Design the large gear of the drive that moves the recorder's arm. It turns a cable drum.

The motor's brass pinion has 18 teeth, module 0.5, 20 degrees, and is 5 mm wide. The axes are 22.5 mm apart, and the arm needs a 4:1 reduction.

Measure along the drum's axis from the mounting face. The pinion's teeth run from 12 to 17 mm. The drum's seat is knurled, 12.04 mm across, from 12.5 mm to a shoulder at 16.5 mm. The gear goes on from the low end. A bearing block ends at 11 mm, and screw heads on it come within 22 mm of the axis.

The motor gives 45 mN m steadily and 84 mN m for up to half a second, in both directions, with the gear at up to 920 rpm. It runs dry at 10 to 35 °C, beside people who are working. We build 300 a year.

A 4:1 ratio on 18 teeth asks for 72, and (18 + 72) x 0.5 / 2 gives the 22.5 mm centres. Acetal runs quietly on brass without grease. I turn the blank from bar and hob the teeth.

The gear is 4 mm wide, the full length of the seat, and stays inside the pinion's width. At the peak, the tooth force is 84 mN m / 4.5 mm = 19 N. With a form factor of 0.43, the root stress is 19 / (4 x 0.5 x 0.43) = 22 MPa, about a third of acetal's yield strength.

Each tooth is cut 0.05 mm thin for play. From 20 to 35 °C the radius grows by about 0.03 mm, which takes up only 0.02 mm of play.

The 12 mm bore is pressed over the knurl, which bites and carries the torque. A 0.3 mm chamfer on the leading side starts it straight. The disc is left plain.

CAD program (CadQuery, mm):

```python
"""X gear."""

import math
import cadquery as cq

LEAD_IN = 0.3  # chamfer on the mouth of a seat
MODULE = 0.5
BACKLASH = 0.05
DRIVES = {"X": (245, -1, 18, 72, 20, 58), "Y1": (-214, 1, 22, 68, 16, 44), "Y2": (178, -1, 22, 68, 16, 44)}
GEAR_BORE = 12
GEAR_Z = (12.5, 16.5)


def seats(body, spots, d):
    """Reamed holes with a lead-in."""
    top = body.faces(">Z").workplane(origin=(0, 0, 0))
    return top.pushPoints(spots).cskHole(d, d + 2 * LEAD_IN, 90)


def gear_outline(plane, teeth):
    """Involute teeth of 20 degrees, one of them on +x."""
    pitch, angle = MODULE * teeth / 2, math.radians(20)
    base, tip, root = pitch * math.cos(angle), pitch + MODULE, pitch - 1.25 * MODULE
    involute = lambda r: math.tan(a := math.acos(min(base / r, 1))) - a
    half = lambda r: (math.pi * MODULE / 2 - BACKLASH) / (2 * pitch) + involute(pitch) - involute(r)
    spot = lambda r, a: (r * math.cos(a), r * math.sin(a))
    flare = 0.3 * MODULE
    foot = half(root + flare) + flare / root
    step = 2 * math.pi / teeth
    shape = plane.moveTo(*spot(root, -foot))
    for k in range(teeth):
        mid = k * step
        rise, fall = ([spot(r, mid + s * half(r)) for r in (root + flare, pitch, tip)] for s in (-1, 1))
        shape = (
            shape.lineTo(*rise[0])
            .threePointArc(rise[1], rise[2])
            .lineTo(*fall[2])
            .threePointArc(fall[1], fall[0])
            .lineTo(*spot(root, mid + foot))
        )
        if k < teeth - 1:
            shape = shape.lineTo(*spot(root, mid + step - foot))
    return shape.close()


teeth = DRIVES["X"][3]

wheel = gear_outline(cq.Workplane("XY", origin=(0, 0, GEAR_Z[0])), teeth).extrude(GEAR_Z[1] - GEAR_Z[0])
wheel = seats(wheel, [(0, 0)], GEAR_BORE)

result = wheel
```
